- Port-side drive propeller of a palm-sized submarine for children.
- Datum: the tail's tip, positive aft, on the shaft's axis.
- Shaft: plain round stainless, 0.8 mm, ending at 4.9 mm.
- Guard ring: bore 13 mm, centred at 3.2 mm.
- A fixed plate crosses behind at 6.4 mm.
- Motor: about 0.15 mNm at 9,700 rpm in water, 0.63 mNm stalled. It reverses for going astern.
- For ahead it turns anticlockwise, seen from astern; its neighbour turns the other way.
- Boat's speed: a few tenths of a metre per second at most.
- Fingers can reach the blades from behind.
- Pushed on during assembly with the motor backed up.
- 100,000 a year, fresh water.

Anticlockwise for ahead means a left-hand screw. The guard's 13 mm bore takes a diameter of 11.5 mm with 0.75 mm to spare. A pitch of 10 mm would advance 10 × 9,700 / 60 = 1,600 mm/s without slip, so it pushes hard at the boat's low speed.

Two blades, each about 4.4 mm wide seen along the shaft and 0.75 mm thick, don't overlap in that view. A two-plate injection mould with a stepped parting therefore opens straight. Polypropylene bends when it meets a finger, and the stalled tip pushes with only 0.63 / 5.75 = 0.11 N.

The hub is 2.6 mm across and 5.4 mm long, starts 0.4 mm behind the tail and ends 0.6 mm before the plate. Its blind square bore is 4.5 mm deep and grips at 0.75 mm over the last 2 mm, so the propeller goes on with a light push.

CAD program (build123d, mm):

```python
"""Port propeller, about the middle of its hub: z = 0 lies 3.1 aft of the tail's tip, and Z points aft.

TAIL_END and STERN_MOTOR_X are counted aft from the boat's nose.
"""

from math import hypot, pi, radians, tan
from build123d import *

DRAFT = 1
LEAD_IN = 0.3
TAIL_END = 112.3
MOTOR_SHAFT = 8
SHAFT_L = 20
SHAFT_GRIP, GRIP_L, SHAFT_GUIDE = 0.75, 2, 0.85  # square bores, held within 0.02; only the last GRIP_L is tight, and goes on with 9 N
STERN_MOTOR_X = 88.4  # front face
COUPLING_WALL = 0.8
STERN_PROP_D = 11.5
STERN_PITCH = 10
BLADE_T = 0.75
HUB_D = 2.6
STERN_HUB = 5.4
HUB_GAP = 0.4
STERN_SHAFT_X = STERN_MOTOR_X + MOTOR_SHAFT + COUPLING_WALL
STERN_HUB_X = TAIL_END + HUB_GAP
STERN_BORE = STERN_SHAFT_X + SHAFT_L - STERN_HUB_X


def slope(length, angle=DRAFT):
    return length * tan(radians(angle))


def turned(outline, axis="Z", at=(0, 0, 0)):
    """A solid of revolution from corners (radius, position along the axis), closed along the axis."""
    corners = [(0, outline[0][1]), *outline, (0, outline[-1][1])]
    with BuildPart() as solid:
        with BuildSketch(Plane.XZ if axis == "Z" else Plane.XY):
            with BuildLine():
                Polyline([p if axis == "Z" else p[::-1] for p in corners], close=True)
            make_face()
        revolve(axis=Axis.Z if axis == "Z" else Axis.X)
    return solid.part.moved(Pos(*at))


def prism(sketch, amount, both=False):
    """A sketch extruded on its own, as a cutter."""
    with BuildPart() as solid:
        extrude(sketch, amount, both=both)
    return solid.part


def shaft_bore(mouth, end):
    """The cutter of a blind square bore along Z: a round lead-in, a loose guide, and the grip at its floor."""
    way = 1 if end > mouth else -1
    grip = end - way * GRIP_L
    with BuildPart() as bore:
        for z, across in ((mouth, SHAFT_GUIDE), (grip - way * LEAD_IN, SHAFT_GUIDE), (grip, SHAFT_GRIP), (end, SHAFT_GRIP)):
            with BuildSketch(Plane.XY.offset(z)):
                Rectangle(across, across)
        loft(ruled=True)
        add(turned([(SHAFT_GUIDE / 2 + 0.25, mouth), (SHAFT_GUIDE / 2 - 0.05, mouth + way * LEAD_IN)]))
    return bore.part


def blade_sheet(d, pitch, below=None):
    """A twisted sheet of constant pitch (negative for a left hand) along +X, BLADE_T thick; with below, all that lies under its middle down to there."""
    half = 0.25 * d
    with BuildPart() as sheet:
        for x in (0.4, 0.17 * d, 0.33 * d, 0.55 * d):
            rise = pitch / (2 * pi * max(x, 0.12 * d + 0.3 * x))
            edge, t = rise * half, BLADE_T / 2 * hypot(1, rise)
            with BuildSketch(Plane.YZ.offset(x)):
                if below is None:
                    Polygon((-half, -edge - t), (half, edge - t), (half, edge + t), (-half, -edge + t), align=None)
                else:
                    Polygon((-half, below), (half, below), (half, edge), (-half, -edge), align=None)
        loft()
    return sheet.part


d = STERN_PROP_D
pitch = -STERN_PITCH
hub = STERN_HUB
bore = STERN_BORE

r, half = HUB_D / 2, hub / 2
with BuildSketch() as outline:
    with Locations((0.275 * d, 0)):
        Ellipse(0.225 * d, 0.19 * d)
blade = blade_sheet(d, pitch) & prism(outline.sketch, hub, both=True)
with BuildPart() as screw:
    add(turned([(r, -half), (r + slope(half), 0), (r, half - 0.8), (r - 0.6, half)]))
    with PolarLocations(0, 2):
        add(blade)
    add(shaft_bore(-half, bore - half), mode=Mode.SUBTRACT)

result = screw.part
```
